A 20 W halogen lamp sits in an aluminium house that is screwed to the wall of an optical box. The wall must stay cool, because the slit and the filters are mounted on it. Design the piece between the two. The datum is the wall's outer face on the light's axis. The wall has a 16 mm port there. The house must stand 8 mm off the wall, in line with the port. Its face is 40 mm across, with a centring nose 15.9 mm in diameter and 3 mm long that points at the wall. Two M3 screws come through the wall at 13 mm to each side of the axis and pull the house on. Light needs a clear way of 10 mm along the axis. The house with lamp weighs about 0.15 kg and overhangs by some 50 mm. Yearly need: 120.

Heat decides the material. Phenolic laminate conducts about 0.3 W/(m K), against some 167 for aluminium, and stays stiff under the screws when warm. It is turned from rod in two chuckings.

The body is 36 mm across and 8 mm thick. Through its contact ring of about 730 mm² it passes 0.3 × 0.00073 / 0.008 = 0.03 W for each kelvin. The two steel screws add a path of their own, about as large, so the wall's temperature still has to be measured.

Both ends centre the lamp. Toward the wall, a nose of 15.9 mm sits 3 mm deep in the port. Toward the lamp, a 16 mm seat, 3.5 mm deep, takes the house's nose with 0.5 mm to spare, so the flat faces meet first. A 10 mm bore passes the light, and two 3.4 mm holes the screws.

The part in FreeCAD (millimetres):

```python
"""Lamp spacer."""

import FreeCAD as App
import Part
from FreeCAD import Vector

CLEARANCE = {1.6: 1.8, 2: 2.4, 3: 3.4, 4: 4.5, 5: 5.5, 6: 6.6}  # ISO 273, medium
PORT_D = 16
PORT_PILOT = 3
PORT_SCREWS = (-13, 13)
CONDENSER_D = 12
LAMP_BREAK_D, LAMP_BREAK_T = 36, 8  # a phenolic spacer keeps the lamp's heat out of the slit wall


def half_section(*corners):
    """Half of a turned piece through corners (diameter, z), or (diameter, z, chamfer)."""
    points = [Vector(corner[0] / 2, 0, corner[1]) for corner in corners]
    outline = []
    for i, corner in enumerate(corners):
        point = points[i]
        if len(corner) == 3:
            for neighbour in (points[i - 1], points[(i + 1) % len(points)]):
                outline.append(point + (neighbour - point).normalize() * corner[2])
        else:
            outline.append(point)
    return Part.Face(Part.makePolygon(outline + [outline[0]]))


def drill(d, depth, top):
    return Part.makeCylinder(d / 2, depth, top, Vector(0, 0, -1))


def port_nose(bore, z=0):
    """The end of a tube that sits in a port, whose face lies at z."""
    return [(bore, z - PORT_PILOT), (PORT_D - 0.1, z - PORT_PILOT, 0.5), (PORT_D - 0.1, z)]


bore, floor = CONDENSER_D - 2, LAMP_BREAK_T - PORT_PILOT - 0.5
profile = half_section(*port_nose(bore), (LAMP_BREAK_D, 0, 0.5), (LAMP_BREAK_D, LAMP_BREAK_T, 0.5), (PORT_D, LAMP_BREAK_T, 0.3),
                       (PORT_D, floor), (bore, floor))
spacer = profile.revolve(Vector(0, 0, 0), Vector(0, 0, 1), 360)
for x in PORT_SCREWS:
    spacer = spacer.cut(drill(CLEARANCE[3], LAMP_BREAK_T, Vector(x, 0, LAMP_BREAK_T)))

result = spacer
Part.show(result)
```
